Design the body of a table clock's round case. Its axis is horizontal; measure from the front rim. A front ring, 150 mm across, sits on that rim. The dial carrier slides in from the front and is 145.4 mm across at its ribs. Its three pillars end 68.5 mm behind the rim, 61 mm from the axis, one at twelve and the others 120° apart. Each takes a 2.9 mm tapping screw from behind. A snap-in lid needs a 110 mm rear opening.

The body rests on two posts, 37 mm either side of centre and 31.5 mm behind the rim, with tops cut to a 73.8 mm radius. An upright M4 screw goes through the wall into each, with a bar inside to spread its load.

It must look like polished gold and weigh under 150 g. Indoors; 5,000 a year.

The posts fix the outside at 147.6 mm, and the carrier leaves room for a wall of 1.1 mm at most. I take 1 mm sheet. That makes 39 cm³: 330 g in brass, about 100 g in aluminium. So it is 5052 aluminium, polished and anodised gold.

The shape is a plain cup, which suits spinning on a mandrel. Its inside corner has a 2 mm radius, twice the sheet, to avoid cracking. The rear flange runs in to the 110 mm opening and takes the three 3.4 mm screw holes.

The post holes are drilled square to the wall, which slopes 30° there. An upright screw sees only 6 × cos 30° − sin 30° = 4.7 mm of a 6 mm hole, so M4 passes; a 4.5 mm hole would block it. All holes are drilled after spinning, in one jig, so that twelve stands upright over the posts.

The part in CadQuery (millimetres):

```python
"""Drum. Its axis is z, which points out of the front, and y points to twelve.

The front rim is at z = 3.5, so the posts, 31.5 behind it, are at z = DIAL_Y.
"""

from math import asin, degrees
import cadquery as cq

POST_X = 37
DIAL_Y = -28
SKIRT_Z = 3.5
DRUM_D, DRUM_BACK = 147.6, -66
DRUM_T, DRUM_BEND = 1, 2
HATCH_D, DRUM_HOLE = 110, 6  # rear opening, and holes for the post screws
CASE_SCREWS, CASE_SCREW_R, CASE_HOLE = 3, 61, 3.4  # they draw the mounting plate into the drum
POST_ANGLE = degrees(asin(2 * POST_X / (DRUM_D - DRUM_T)))  # where a post's axis crosses the middle of the wall

# Rear flange and wall; the bezel sits on the wall's rim.
drum = (
    cq.Workplane("XY", origin=(0, 0, DRUM_BACK))
    .circle(DRUM_D / 2)
    .extrude(SKIRT_Z - DRUM_BACK)
    .faces("<Z")
    .edges()
    .fillet(DRUM_BEND + DRUM_T)
    .faces(">Z")
    .shell(-DRUM_T)
    .faces(">Z")
    .workplane()
    .hole(HATCH_D)
    .faces(">Z")
    .workplane()
    .polarArray(CASE_SCREW_R, 90, 360, CASE_SCREWS)
    .hole(CASE_HOLE)
)

post_hole = cq.Workplane("XZ", origin=(0, 0, DIAL_Y)).circle(DRUM_HOLE / 2).extrude(DRUM_D)
for side in (-1, 1):  # holes for the post screws, square to the wall
    drum = drum.cut(post_hole.rotate((0, 0, 0), (0, 0, 1), side * POST_ANGLE))

result = drum
```
